- Passes the drive from an upright shaft to the spindle of a milling head.
- Mate: 72 teeth, module 3, 20° pressure angle, on a parallel axis 216 mm away; it must turn at the same speed.
- Datum: the shaft's shoulder, 74 mm across, facing down. The mate's teeth lie 8 to 40 mm below it.
- Seat: ground shaft, 65 mm, running 74 mm down from the shoulder to a retaining ring.
- Two opposite keys in the shaft, each 18 wide and 70 long with round ends, stand 4 mm proud.
- Up to 900 N m in either direction, at up to 1,500 rpm.
- An oil jet plays on the mesh.
- Yearly need: 60.

Equal speed at 216 centres fixes 72 teeth of module 3. The tooth force is 900 N m / 0.108 m = 8.3 kN, and the face matches the mate's 32 mm. Each tooth is cut 0.1 thin to leave backlash.

The hub fills the 74 mm seat, so shoulder and ring locate it without a spacer. Teeth begin 8 mm below its upper face, which puts them opposite the mate's. Using the whole length also suits the keys: each takes 13.8 kN over 4 × 52 mm, about 67 N/mm² if they share evenly. A 95 mm hub leaves more than 9 mm of steel outside the 4.4 mm deep keyways, whose corners are rounded 0.6 against cracking.

The blank is turned from 42CrMo4, its keyways are broached and its teeth hobbed. Flanks are induction-hardened and ground, since they run at full load and speed; bore and faces are ground true.

The part in CadQuery (millimetres):

```python
"""Spur gear. The origin lies on the hub's lower face, 74 mm below the shaft's shoulder, with z upward.
SPUR_Z and SPUR_HUB_Z are heights (bottom, top) above a level 63 mm below the origin."""

import math
import cadquery as cq

SPUR_KEY = (18, 11, 70, 7, 4.4)  # DIN 6885: width, height, length, depth in shaft, in hub
KEYWAY_R = 0.6
PRESSURE_ANGLE, BACKLASH = 20, 0.1  # each tooth is so much thinner
SPUR_MODULE, SPUR_TEETH = 3, 72
SPUR_Z = (97, 129)
SPUR_SEAT_D, SPUR_HUB_D, SPUR_HUB_Z = 65, 95, (63, 137)


def polar(r, angle):
    return r * math.cos(angle), r * math.sin(angle)


def span(pair):
    return pair[1] - pair[0]


def half_tooth(r, module, teeth, backlash, pressure=PRESSURE_ANGLE):
    """Half the angle that an involute tooth takes up at radius r."""
    pitch_r, pressure = module * teeth / 2, math.radians(pressure)
    roll = math.acos(min(1, pitch_r * math.cos(pressure) / r))
    return (math.pi * module / 2 - backlash) / (2 * pitch_r) + math.tan(pressure) - pressure - math.tan(roll) + roll


def hobbed_gaps(module, teeth, length):
    """All tooth gaps of a spur gear or a splined shaft, with rounded roots; a tooth stands on +x."""
    pitch_r = module * teeth / 2
    flank = [
        polar(r, math.pi / teeth - half_tooth(r, module, teeth, BACKLASH))
        for r in (pitch_r + 1.1 * module, pitch_r, pitch_r - 0.95 * module)
    ]
    root_r = pitch_r - 1.25 * module
    gap = (
        cq.Workplane("XY")
        .moveTo(flank[0][0], 0)
        .lineTo(*flank[0])
        .threePointArc(flank[1], flank[2])
        .tangentArcPoint((root_r, 0.15 * module), relative=False)
        .lineTo(root_r, 0)
        .mirrorX()
        .extrude(length)
        .val()
    )
    return (
        cq.Workplane("XY")
        .polarArray(0, 180 / teeth, 360, teeth)
        .eachpoint(lambda loc: gap.moved(loc))
    )


hub_d = SPUR_HUB_D
hub_z = SPUR_HUB_Z
rim_z = [z - hub_z[0] for z in SPUR_Z]
tip_d = SPUR_MODULE * (SPUR_TEETH + 2)

rim = (
    cq.Workplane("XY", origin=(0, 0, rim_z[0]))
    .circle(tip_d / 2)
    .extrude(span(SPUR_Z))
    .edges("%CIRCLE")
    .chamfer(1.5)
)

# Both keyways, opposite each other
broached = (
    cq.Workplane("XY")
    .rect(SPUR_SEAT_D + 2 * SPUR_KEY[4], SPUR_KEY[0])
    .extrude(span(hub_z))
    .edges("|Z")
    .fillet(KEYWAY_R)
)

# The corners between hub and rim
corners = cq.selectors.BoxSelector(
    (-hub_d / 2 - 1, -hub_d / 2 - 1, rim_z[0] - 1),
    (hub_d / 2 + 1, hub_d / 2 + 1, rim_z[1] + 1),
    boundingbox=True,
)

gear = (
    cq.Workplane("XY")
    .circle(hub_d / 2)
    .extrude(span(hub_z))
    .union(rim)
    .edges(corners)
    .fillet(3)
    .faces(">Z")
    .workplane()
    .hole(SPUR_SEAT_D)
    .faces("<Z or >Z")
    .edges()
    .chamfer(1)
    .cut(broached)
    .cut(hobbed_gaps(SPUR_MODULE, SPUR_TEETH, span(hub_z)))
)

result = gear
```
